- Gives a rotary shaft seal its running surface on a rover's wheel axle, and passes the wheel's clamping force to the bearing.
- Datum: outer face of the outer wheel bearing, outward positive.
- Axle journal: 15.005 mm, from 0 to +11.
- Bearing inner ring: 20.4 mm outside diameter, ends at 0.
- Seal lip: for a 20 mm shaft, seal body from +1 to +8.
- Fixed housing: 22 mm opening from +8 to +10, where it ends.
- Drum hub: 22 mm hexagon, its face at +12.
- Speed 184 rpm, in mud, ash and water.
- The operator replaces worn parts himself.
- 800 pieces a year.

Grit wears the surface under a seal lip, so this surface is a cheap part that can be changed without scrapping the axle. Stainless 303 turns easily and resists rust under the lip, but it can't be hardened by heat and stays far below the 55 HRC that a seal lip needs under it in grit. Mud and ash would soon wear a groove in it. So the sleeve is turned from stainless 1.4034, a 420 grade, hardened and tempered below 200 °C to 55 HRC, and then ground in the bore and under the lip. This steel resists rust less well than 303; a pitted sleeve is changed like a worn one. The running diameter is ground to 20 mm.

The bore is 14.98 mm, a press fit of 0.025 mm on the journal, so sleeve and axle turn together. The length of 12 mm fills the space between bearing and drum hub and carries the clamping force. The wall is 2.5 mm.

At the outer end a 30 mm collar, 1.5 mm thick, runs 0.5 mm in front of the housing. It covers the 22 mm opening and keeps direct splashes off the lip. It doesn't throw water and mud outward: at 184 rpm its edge reaches 5.6 m/s², little more than half of gravity. What creeps through the 0.5 mm gap is left to the seal.

The model, in OpenSCAD:

```openscad
// Seal sleeve, of stainless 1.4034 at 55 HRC. Bore and running diameter are ground after hardening.

$fn = 96;

LEAD_IN = 0.5;
TIGHT = 0.02;  // the bore is ground this much under 15 mm, for the press fit
WHEEL_BEARING = [15, 32, 9];  // 6002
S_NOSE = 122;
S_BEARINGS = [63, 103];
SLEEVE_D = 20;
S_SLEEVE = S_BEARINGS[1] + WHEEL_BEARING[2];
S_DRUM_HUB = 124;
COLLAR_D = 30;
COLLAR_LEAD = 0.4;

// The half section of the sleeve, from z = 0, with a lead-in on every edge that stands out.
module half_section() {
    r = SLEEVE_D / 2;
    collar_r = COLLAR_D / 2;
    bore_r = (WHEEL_BEARING[0] - TIGHT) / 2;
    shoulder = S_NOSE + 0.5 - S_SLEEVE;
    length = S_DRUM_HUB - S_SLEEVE;

    polygon([
        // outside
        [r - LEAD_IN, 0],
        [r, LEAD_IN],
        [r, shoulder],
        [collar_r - COLLAR_LEAD, shoulder],
        [collar_r, shoulder + COLLAR_LEAD],
        [collar_r, length - COLLAR_LEAD],
        [collar_r - COLLAR_LEAD, length],
        // inside
        [bore_r + LEAD_IN, length],
        [bore_r, length - LEAD_IN],
        [bore_r, LEAD_IN],
        [bore_r + LEAD_IN, 0]
    ]);
}

module sleeve() {
    rotate_extrude() half_section();
}

sleeve();
```
